We need the hub that carries a glass code disc on a motor shaft's tail. Heights are from the shaft's end face, rearward positive.

The tail is 7.99 mm across from -9 to 0, with an M3 thread in its end, 7 deep. A shim of about 0.5 mm, picked for each motor, lies on the end face and sets the hub's height. The disc is 34 mm across and 1 thick with a 12 mm bore. Its patterned rear face must lie at 2.6, and it has to be moved sideways by about 0.1 mm for centring before it is glued.

A detector hangs over the disc, no nearer than 12 mm to the axis. The circuit board above starts at 4.2 and ends at 5.4; a screwdriver reaches through its 8 mm window. Loose wires lie on top of it. Below the disc, the hub passes through a 17 mm hole. 6000 rpm, 85 C. 50,000 a year.

Runout of the disc reads directly as angle error, so the bore, the disc's spigot and its seat are turned in one chucking. The material is 6061-T6: light, and quick to turn.

The disc is glued against the underside of a flange, 20 mm across and 1 mm thick, so its patterned face is the one that sits on the machined seat. The spigot is 11.7 mm in the 12 mm bore. That 0.3 mm of play allows the centring, and keeps aluminium, which grows more than glass, from bursting the disc when warm.

The bore is 8 mm and 5.5 mm deep, so with the shim in place it holds 5 mm of the tail. One M3 screw clamps it through a 1.2 mm web. The screw's head sits in a recess 6.5 mm across and 1.9 mm deep. Its top then ends 1.3 mm below the board's upper face, where the loose wires can't touch it.

The part in build123d (millimetres):

```python
"""Encoder hub. z = 0 is its open front end, 5 mm before the shaft's end face with a 0.5 mm shim; +z is rearward. SHAFT_END and the names ending in _Z count from the motor's mounting face."""

from build123d import *

BODY_Z, BODY_L = 8.5, 73
BRACKET_Z, BRACKET_T = BODY_Z + BODY_L, 7
COVER_Z = BRACKET_Z + BRACKET_T
TAIL_D = 8
SHAFT_END = 94
M3_CLEAR = 3.4
BASE_H = 9.7
ENCODER_BOARD_Z = COVER_Z + BASE_H
DETECTOR, RETICLE, OPTICAL_GAP = (5, 0.9), (3.6, 0.3), 0.4  # (width, height); the gap from reticle to disc is set to 0.4 by the hub's shim
DISC_BORE = 12
DISC_T = 1
DISC_PLAY = 0.3
DISC_Z = ENCODER_BOARD_Z - DETECTOR[1] - RETICLE[1] - OPTICAL_GAP - DISC_T
HUB_Z, HUB_SHANK_D, HUB_FLANGE_D, HUB_FLANGE_T = 89, 11.4, 20, 1
HUB_RECESS_D, HUB_RECESS_L = 6.5, 1.9  # DIN 974 for M3: the screw's head turns below the board, out of reach of the lead's service loop
SHIM = (6, 3.1, 0.5)  # outside, bore, mean thickness


def level(z):
    return Plane.XY.offset(z)


def section(points, plane=Plane.XZ):
    """A closed outline on a plane; a third number rounds that corner."""
    with BuildSketch(plane) as s:
        with BuildLine():
            Polyline(*[p[:2] for p in points], close=True)
        make_face()
        for p in points:
            if len(p) > 2:
                fillet(s.vertices().sort_by_distance((*p[:2], 0))[0], p[2])
    return s.sketch


HUB_R, HUB_BORE_L, HUB_SEAT = (DISC_BORE - DISC_PLAY) / 2, SHAFT_END + SHIM[2] - HUB_Z, DISC_Z + DISC_T - HUB_Z
HUB_L = HUB_SEAT + HUB_FLANGE_T
HUB_OUTSIDE = [(HUB_SHANK_D / 2 - 0.3, 0), (HUB_SHANK_D / 2, 0.3), (HUB_SHANK_D / 2, HUB_SEAT - DISC_T - 1), (HUB_R, HUB_SEAT - DISC_T - 0.3), (HUB_R, HUB_SEAT), (HUB_FLANGE_D / 2, HUB_SEAT)]

with BuildPart() as p:
    revolve(section([(TAIL_D / 2 + 0.3, 0), *HUB_OUTSIDE, (HUB_FLANGE_D / 2, HUB_L), (M3_CLEAR / 2, HUB_L), (M3_CLEAR / 2, HUB_BORE_L), (TAIL_D / 2, HUB_BORE_L), (TAIL_D / 2, 0.3)]), Axis.Z)
    with Locations(level(HUB_L)):
        Hole(HUB_RECESS_D / 2, HUB_RECESS_L)

result = p.part
```
